Behind a belt conveyor the top of a cabinet is open, and needs a cover that also forms the floor under the rear of a hood. From the cabinet's middle and the frame's top, the opening runs from the conveyor rail's face at y = 290 mm, whose top is at z = 2 mm, to y = 430 mm, and to x = ±680 mm, over a slotted 40 mm rail at y = 410 mm and posts with 40 mm outer corners and M8 threads at (±620, 410) and (±660, 370); at each end a gap from y = 290 to 350 mm, 78 mm deep, must be closed too. Half of the hood's 12 kg rests here, held from below by M5 screws at (±130, 374), and bundles of lines up to 24 mm thick rise into it at x = -102, 34 and 102 mm, y = 335 mm; 60 a year, indoors.

The cover has to lie flush with the conveyor rail, which stands 2 mm above the frame. A 2 mm sheet does that without packing, so I use DC01, cut by laser, folded and powder coated.

The sheet rests on the rear rail, whose front edge is at y = 390 mm, and so reaches 100 mm forward without support. A 20 mm flange folded down along 1,180 mm of the front edge stiffens it. A tab 59 mm wide at each end folds down to within 1 mm of the bottom of the gap, and saves two separate closing plates.

Four M5 screws go into the rail's slot and four M8 screws into the posts. The hood's screws lie 16 mm in front of the rail, where a key reaches them from below. The three holes for lines are 30 mm, which leaves room for grommets between the bundles and the cut edge. The rear corners follow the posts' 40 mm radius.

The part in CadQuery (millimetres):

```python
"""Rear deck."""

import cadquery as cq

CELL = 40
HALF = CELL / 2
CLEAR = {5: 5.5, 8: 9}  # clearance holes
CAB_X, CAB_Y = 680, 430  # half length, half depth
PLATE = 2
RAIL_Y = CAB_Y - HALF
IN_X, IN_Y = CAB_X - CELL, CAB_Y - CELL
OPEN_Y = IN_Y - CELL
DECK_SCREW_XS = (-555, -200, 200, 555)
DECK_FLANGE_L, DECK_FLANGE_H = 1180, 20
BELT_Y = -30
BETWEEN = 560  # inside the rails
SIDE_Y = BETWEEN / 2 + HALF  # middle of a rail, from the belt's middle
MOTOR_Y = BELT_Y + SIDE_Y + HALF
HOOD_SCREW = (130, 374)
SERVICE_Y, SERVICE_XS, SERVICE_D = 335, (-102, 34, 102), 30
BOTH = (-1, 1)


def folded(plane, edge, way, bottom):
    """The section of a sheet bent down at edge; way points from there into the deck."""
    return (
        plane.moveTo(edge + way * 3 * PLATE, PLATE)
        .lineTo(edge + way * 2 * PLATE, PLATE)
        .tangentArcPoint((edge, -PLATE), relative=False)
        .lineTo(edge, bottom)
        .lineTo(edge + way * PLATE, bottom)
        .lineTo(edge + way * PLATE, -PLATE)
        .tangentArcPoint((edge + way * 2 * PLATE, 0), relative=False)
        .lineTo(edge + way * 3 * PLATE, 0)
        .close()
    )


deck_screws = [(x, RAIL_Y) for x in DECK_SCREW_XS]
post_cores = [(i * (IN_X + k * HALF), IN_Y - k * HALF) for i in BOTH for k in BOTH]
hood_screws = [(i * HOOD_SCREW[0], HOOD_SCREW[1]) for i in BOTH]

sheet = (
    cq.Workplane("XY", origin=(0, MOTOR_Y, 0))
    .box(2 * CAB_X, CAB_Y - MOTOR_Y, PLATE, centered=(True, False, False))
    .edges("|Z")
    .edges(">Y")
    .fillet(CELL)
)

# room for the bends, with reliefs at their ends
flange_room = (
    cq.Workplane("XY")
    .moveTo(0, MOTOR_Y)
    .rect(DECK_FLANGE_L + 2 * PLATE, 6 * PLATE)
    .extrude(PLATE)
)
tab_room = (
    cq.Workplane("XY")
    .pushPoints([(i * CAB_X, MOTOR_Y) for i in BOTH])
    .rect(6 * PLATE, 2 * (OPEN_Y + 1 - MOTOR_Y))
    .extrude(PLATE)
)
sheet = sheet.cut(flange_room).cut(tab_room)

sheet = (
    sheet.faces(">Z")
    .workplane(origin=(0, 0, PLATE))
    .pushPoints(deck_screws + hood_screws)
    .hole(CLEAR[5])
)
sheet = sheet.faces(">Z").workplane(origin=(0, 0, PLATE)).pushPoints(post_cores).hole(CLEAR[8])
sheet = (
    sheet.faces(">Z")
    .workplane(origin=(0, 0, PLATE))
    .pushPoints([(x, SERVICE_Y) for x in SERVICE_XS])
    .hole(SERVICE_D)
)

# a flange, relieved at its ends, stiffens the edge along the conveyor
flange = folded(cq.Workplane("YZ"), MOTOR_Y, 1, PLATE - DECK_FLANGE_H).extrude(
    DECK_FLANGE_L / 2, both=True
)
sheet = sheet.union(flange)

drop = PLATE + 1 - 2 * CELL
for i in BOTH:  # tabs close the ends behind the conveyor
    tab = folded(cq.Workplane("XZ", origin=(0, MOTOR_Y, 0)), i * CAB_X, -i, drop).extrude(
        -(OPEN_Y - 1 - MOTOR_Y)
    )
    sheet = sheet.union(tab)

result = sheet
```
